The cast aluminium base of a small robot arm has a service window in its side. We need the part that closes it and carries the battery board, so that the battery comes out with it.

- Positions are from the window's centre, x along the wall and y up. The window is 120 × 105 mm with 12 mm corners.
- The wall round it is flat over 160 × 145 mm.
- The wall has ten M4 threads: x = 0 and ±68 at y = ±60, and x = ±68 at y = ±20.
- The board is 90 × 64 mm with four 3.2 mm holes at x = ±38, y = ±25. Keep it at least 5 mm clear, on the inside.
- No screw of the board may show or leak outside.
- The part must be earthed to the base.
- It sees workshop dust, mist and the odd knock, and no other load.
- 300 a year.

This is a flat lid with a board on its back, so it is laser-cut from 2 mm DC01 sheet and needs no bends. At 150 × 135 mm it overlaps the window by 15 mm all round. The ten 4.5 mm holes then lie 7 to 7.5 mm from the plate's edge and 7.5 to 8 mm from the window's, which leaves room for button heads on both sides.

Four holes of 4.2 mm at ±38, ±25 take self-clinching blind standoffs. Soft steel sheet grips these well, and being blind they leave no way through. Standoffs 10 mm long overall hold the board 8 mm behind the plate. Through screws would be cheaper, but they would show and could leak.

The corners are rounded by 4 mm. The plate is powder-coated against mist and masked under the screw heads, so that the screws themselves earth it to the base.

Between screws up to 68 mm apart, bare sheet on a cast wall lets mist in to the board. The plate is therefore fitted on a 2 mm bead of liquid sealant, laid round the window inside the screws, and round each screw hole. The screws are tightened while it is wet, and still earth the plate. The sealant is a kind that stays soft, so that the plate can be eased off with its battery; the old bead is then cleaned away and a new one laid.

The part in FreeCAD (millimetres):

```python
"""Access plate. It carries the battery board, so that the cell comes out with it. It is bedded in liquid sealant."""

import FreeCAD as App
import Part
from FreeCAD import Vector

CLEARANCE = {3: 3.4, 4: 4.5, 5: 5.5, 6: 6.6, 8: 9}


def grid(xs, ys):
    return [(x, y) for y in ys for x in xs]


def both(size):
    return -size, size


length, height, thickness, corner = 150, 135, 2, 4
ACCESS_SCREWS = grid((-68, 0, 68), both(60)) + grid(both(68), both(20))
BOARD_SCREWS = grid(both(38), both(25))
STANDOFF_HOLE = 4.2


def drill(shape, points, d):
    """Feature: cuts a pattern of through holes."""
    tools = [Part.makeCylinder(d / 2, thickness + 0.6, Vector(x, y, -0.3)) for x, y in points]
    return shape.cut(tools)


plate = Part.makeBox(length, height, thickness, Vector(-length / 2, -height / 2, 0))
upright = [e for e in plate.Edges if e.BoundBox.ZLength > thickness / 2]
plate = plate.makeFillet(corner, upright)
plate = drill(plate, ACCESS_SCREWS, CLEARANCE[4])
plate = drill(plate, BOARD_SCREWS, STANDOFF_HOLE)

result = plate
Part.show(result)
```
